Four flat ties carry the payload of a drone up to its hub plate. This lug joins one tie to the plate's underside; 400 a year.

Datum: the plate's underside, midway between two 5.5 mm holes, 18 mm apart. M5 x 14 screws come down through them, and the plate is 3 mm thick. The tie is 3 mm thick and stands on edge, parallel to the row of holes, with its near face 5 mm beside it. Its 6.6 mm eye sits 12.2 below the plate, midway between the holes, and takes an M6 x 12 screw. The tie leans 11.5 degrees within its own plane.

It pulls with 550 N at full thrust, and pulses with the rotors. The joint is undone whenever the hub comes off the frame.

A plain block with three threads will do: 30 wide, 20 high and 10 thick, milled from 6061-T6 bar and anodised. With 10 mm of thickness its face lies right against the tie, and the M6 screw gets 9 mm of thread.

The pull acts 6.5 mm beside the row of screws, so it also tilts the lug, with 3.6 N m. Prying about the lug's edge, 5 mm away, adds some 715 N to the 550. Each M5 screw then bears about 630 N, which is light for it.

The M5 threads are 13 deep for 11 mm of screw, and pass the M6 hole with 3.5 mm of metal between. Below that hole 4.8 mm remain; the pull shears them with about 6 MPa. The lower corners are rounded by 3 mm.

The model, in build123d:

```python
"""Tie lug."""

import math
from build123d import *

PITCH = {3: 0.5, 4: 0.7, 5: 0.8, 6: 1.0, 10: 1.5}


def sin(angle):
    return math.sin(math.radians(angle))


def cos(angle):
    return math.cos(math.radians(angle))


PLATE_T = 3
PLATE_GAP = 64
PLATE_Z = PLATE_GAP / 2
PLATE_TOP = PLATE_Z + PLATE_T
POST_THREAD = 13
LEAN = 11.5
HOOP_Z = -86
BRACKET_T = 10
TIE_OUT = -7
TIE_UP = 41
TIE_Z = HOOP_Z + TIE_OUT * sin(LEAN) + TIE_UP * cos(LEAN)
LUG_W = 30
LUG_H = 20
LUG_SCREW_X = 9


def facing(point, normal):
    return Plane(point, z_dir=normal).location


def tapped_hole(d, depth):
    """A blind thread at the current locations; its core is drilled three pitches deeper."""
    Hole(d / 2, depth)
    Hole((d - PITCH[d]) / 2, depth + 3 * PITCH[d])


LUG_EYE = (0, TIE_Z + PLATE_TOP)

with BuildPart() as lug:
    with BuildSketch() as outline:
        Rectangle(LUG_W, LUG_H, align=(Align.CENTER, Align.MAX))
        fillet(outline.vertices().group_by(Axis.Y)[0], 3)
    extrude(amount=BRACKET_T / 2, both=True)
    with Locations(LUG_EYE):
        Hole(6 / 2)  # M6
    with Locations(*(facing((s * LUG_SCREW_X, 0, 0), (0, 1, 0)) for s in (1, -1))):
        tapped_hole(5, POST_THREAD)

result = lug.part
```
